A chair clamp slides along two round rails on 30 mm square sleeves, each 127 mm long. This part joins one sleeve to an oval crossbar, 35 x 20 mm, that carries the clamps. From the middle of the sleeve's lower end, the bar's centre lies 171 mm up the rail and 48.5 mm in front, with its long side along the rail. The leaning chair presses the bar toward the rail with up to 0.9 kN a side. Brackets at the rail's ends reach 14.5 mm sideways from its axis and 13 mm in front of it, with that corner rounded to 8 mm, and the part must pass them. It must also pass a strap guide on the upper bracket, which reaches 14 mm sideways from 16 to 5 mm in front of the axis and widens to 16 mm at 3 mm in front. The sleeve has 0.5 mm of play on the rail each way. The sleeve's outer face also carries an 18 mm round barrel, 25 mm up on the middle line, and a belt loop of 5 mm rod, whose feet stand 49 and 115 mm up and 4.5 mm behind that line. 600 a year.

Past the sleeve's upper end the part has to travel beside the rail's bracket. So it is a flat plate on the sleeve's outer face, 15 mm from the rail's axis, only 0.5 mm further out than the bracket while the sleeve is centred on the rail. The sleeve's play can take all of that, and a back edge 4.5 mm in front of the axis would then overlap the strap guide by up to 0.6 mm. A sleeve that stands askew also swings the plate toward the rail, by 1 mm in each 127 mm past the sleeve's end. So the back edge slants: it lies 10 mm in front of the axis at the sleeve's end, and at least 17 mm from 20 mm further on, where it passes in front of the guide. That leaves 0.5 - 20/127 = 0.3 mm beside the guide and over 1 mm beside the bracket, with the play taken up.

It is laser-cut from 4 mm S235 and welded. The bar passes through an oval hole with 0.2 mm all round, so it is located before welding and can be welded round its whole outline.

The plate laps the sleeve along 88 mm of its front edge. It begins 5 mm above the barrel and keeps in front of the belt loop, which leaves both their welds free. From there it deepens to 45 mm at the sleeve's end, where 0.9 kN x 44 mm = 40 N m gives 30 MPa. Rounded corners suit a part near the passenger's back.

The model, in CadQuery:

```python
"""Carrier plate. x runs up the rail and y toward its back; the middle of the sleeve's lower end lies at (356, -60.5)."""

import cadquery as cq


def box_section(w, h, wall, r=2):
    return {"type": "box", "w": w, "h": h, "wall": wall, "r": r}


CARRIER_T = 4
CLAMP = (527, -109)
SOCKET = box_section(35, 20, 2, 10)

# Past the sleeve's end, at x = 483, the slanted back edge clears the rail's bracket and strap guide
corners = [(395, -65, 3), (395, -85, 3), (505, -123, 10), (551, -123, 8), (553, -98, 8), (543, -92, 6), (467, -65, 10)]
plate = cq.Workplane("XY").polyline([(x, y) for x, y, r in corners]).close().extrude(CARRIER_T)
for x, y, r in corners:
    plate = plate.edges(cq.selectors.NearestToPointSelector((x, y, CARRIER_T / 2))).fillet(r)

plate = plate.cut(
    cq.Workplane("XY")
    .center(*CLAMP)
    .slot2D(SOCKET["w"] + 0.4, SOCKET["h"] + 0.4)
    .extrude(CARRIER_T)
)

result = plate
```
